A drone's arm is an open channel of glass-filled PBT; this part closes it over the motor wires and must make it stiffer. Distances run inward from the motor's axis, and depths down from the arm's top face.

The arm is 31 mm wide from 167 to 140, 24.6 at 70 and 34 at 4.5. Its walls are 3 mm thick and its floor lies 6 down. A rebate 2 deep, starting 1.2 inside the outer faces, begins at 167. Bosses 7 mm across stand 4.5 below the top at 35 and 122, 6.5 to each side, for 2.2 mm screws from below. A 32.2 mm round collar surrounds the motor. Three 1.6 mm wires and two of 0.8 lie in the channel, and 3 mm plugs must pass later. The motor lifts 9 N, and landings push up 54 N at 15.5. Outdoor use; 4,000 a year.

To work as one beam with the arm, the cover is bonded in and made of the same PBT-GF30. It is injection moulded, with flanges and bosses drafted for a plain two-part mould.

A 2 mm plate fills the rebate with 0.15 mm of play for adhesive. Flanges 2.5 mm thick at the plate, drafted to 2.3 at their lower edge, hang inside the arm's walls, nearly doubling them, and stop 0.6 mm above the floor. The open channel, thinned by its rebate, has a second moment of about 330 mm⁴; closed, it has about 1,200, so the arm bends less than a third as much.

The flanges end 41 mm from the motor's axis, before the wires spread toward it, and are cut away over the inner bosses. A ridge rises 2.9 mm along the back. It is hollow, so it deepens the room for wires and plugs as well as the section. Four bosses take the screws, which hold the cover while the adhesive sets. The outer end is cut to a 32.6 mm circle, so the cover drops in past the collar.

The model, in CadQuery:

```python
"""Arm cover. x runs outward from the craft's centre, with the motor's axis at x = 225; z runs up, with the arm's top face at z = 70.5."""

import math
import cadquery as cq

DRAFT = 1  # degrees, on the flanges and bosses
SLOPE = math.tan(math.radians(DRAFT))
TAP_PILOT = 1.75
TAP_L = 6.5
MOTOR_R = 225
ARM_LOW, ARM_TOP = 62.5, 70.5
ARM_IN, ARM_NECK, ARM_WAIST, ARM_END = 33, 85, 155, 220.5
ROOT_HALF, WAIST_HALF, END_HALF = 15.5, 12.3, 17
ARM_WALL = 3
ARM_FLOOR = 2
ROOT_BOSS = 8
COVER_T, COVER_IN, COVER_LEDGE, COVER_PLAY = 2, 58, 1.8, 0.15
FLANGE_T, FLANGE_LOW, FLANGE_END = 2.6, 65.1, 184
COVER_SCREWS = [(x, y) for x in (103, 190) for y in (-6.5, 6.5)]
COVER_SEAT, COVER_BOSS_Z, COVER_BOSS = 64.4, 66, 4.8
CROWN = [(78, 70.2), (92, 71.7), (108, 73), (132, 73.4), (156, 72.8), (170, 71.8), (182, 72.4), (193, 72.8), (206, 70.2)]
CROWN_FOOT, CROWN_FLAT = 10.3, 6.7  # half widths
COLLAR_D = 32


def peg(spots, d, z0, z1):
    """Drafted bosses: d across at z0, widening toward z1."""
    cone = cq.Solid.makeCone(d / 2, d / 2 + (z1 - z0) * SLOPE, z1 - z0)
    return cq.Workplane("XY", origin=(0, 0, z0)).pushPoints(spots).eachpoint(cone, True)


def rod(spots, d, z0, z1):
    """Straight pins or holes from z0 up to z1."""
    return cq.Workplane("XY", origin=(0, 0, z0)).pushPoints(spots).circle(d / 2).extrude(z1 - z0)


def box(x, y, z):
    """A block between the given limits."""
    return cq.Workplane("XY", origin=(x[0], y[0], z[0])).box(x[1] - x[0], y[1] - y[0], z[1] - z[0], centered=False)


def centred(middle, size):
    return middle - size / 2, middle + size / 2


PAD = [(MOTOR_R, 0)]


def arm_plan(inset, start, z):
    """The arm's waisted outline, set in from its outside."""
    root, waist, tip = ROOT_HALF - inset, WAIST_HALF - inset, END_HALF - inset
    r = 1.5
    return (
        cq.Workplane("XY", origin=(0, 0, z))
        .moveTo(ARM_NECK, -root)
        .threePointArc((ARM_WAIST, -waist), (ARM_END, -tip))
        .lineTo(ARM_END, tip)
        .threePointArc((ARM_WAIST, waist), (ARM_NECK, root))
        .lineTo(start + r, root)
        .tangentArcPoint((start, root - r), relative=False)
        .lineTo(start, r - root)
        .tangentArcPoint((start + r, -root), relative=False)
        .close()
    )


def drafted(plan, depth, spread):
    """The outline carried down by depth, growing by spread on the way."""
    upper = plan.val()
    lower = upper.offset2D(spread, "intersection")[0].moved(cq.Location((0, 0, -depth)))
    return cq.Workplane(obj=cq.Solid.makeLoft([upper, lower]))


def crown(drop):
    """The ridge along the cover's back."""
    low, high = ARM_TOP - COVER_T, max(z for _, z in CROWN) + 0.2
    ridge = (
        cq.Workplane("XZ")
        .spline([(x, z - drop) for x, z in CROWN])
        .lineTo(CROWN[-1][0], low + 0.5 - 2 * drop)
        .lineTo(CROWN[0][0], low + 0.5 - 2 * drop)
        .close()
        .extrude(CROWN_FOOT + 1, both=True)
    )
    side = [(CROWN_FOOT - drop / 3, low - 2 * drop), (CROWN_FOOT - drop / 3, ARM_TOP - 0.3 - drop), (CROWN_FLAT - drop / 3, high - drop)]
    section = cq.Workplane("YZ").polyline(side + [(-y, z) for y, z in side[::-1]]).close().extrude(MOTOR_R)
    return ridge.intersect(section)


def cover_flanges():
    """They hang inside the arm's side walls, run up into the ridge, and step over the arm's screw bosses.."""
    outside, top, high = ARM_WALL + COVER_PLAY, ARM_TOP - COVER_PLAY, ARM_TOP + 2 * COVER_T
    outer = drafted(arm_plan(outside, COVER_IN + 1, top), top - FLANGE_LOW, -(top - FLANGE_LOW) * SLOPE)
    inner = drafted(arm_plan(outside + FLANGE_T, ARM_IN, high), high - FLANGE_LOW, (high - FLANGE_LOW) * SLOPE)
    reach = (
        cq.Workplane("XZ")
        .polyline([
            (COVER_IN, ARM_LOW),
            (FLANGE_END + (ARM_LOW - top) * SLOPE, ARM_LOW),
            (FLANGE_END + (high - top) * SLOPE, high),
            (COVER_IN, high),
        ])
        .close()
        .extrude(END_HALF, both=True)
    )
    return (
        crown(COVER_T / 2)
        .intersect(box((COVER_IN, MOTOR_R), (-ROOT_HALF, ROOT_HALF), (ARM_TOP - COVER_T / 2, high)))
        .union(outer)
        .cut(inner)
        .intersect(reach)
        .cut(box(centred(COVER_SCREWS[0][0], ROOT_BOSS), (-ROOT_HALF, ROOT_HALF), (ARM_LOW, COVER_BOSS_Z + 2 * COVER_PLAY)))
    )


cover_end = ARM_END - ARM_FLOOR - COVER_PLAY
cover = (
    arm_plan(ARM_WALL - COVER_LEDGE + COVER_PLAY, COVER_IN + COVER_PLAY, ARM_TOP)
    .extrude(-COVER_T)
    .cut(box((cover_end, MOTOR_R), (-END_HALF, END_HALF), (ARM_LOW, ARM_TOP + 1)))
    .cut(rod(PAD, COLLAR_D + 4 * COVER_PLAY, ARM_LOW, ARM_TOP))  # it drops in past the collar, over the laid wires
    .union(crown(0))
    .cut(crown(COVER_T))
    .union(cover_flanges())
    .union(peg(COVER_SCREWS, COVER_BOSS, COVER_BOSS_Z, ARM_TOP + 0.7))
    .cut(rod(COVER_SCREWS, TAP_PILOT, COVER_BOSS_Z, COVER_SEAT + TAP_L + 0.6))
)

result = cover
```
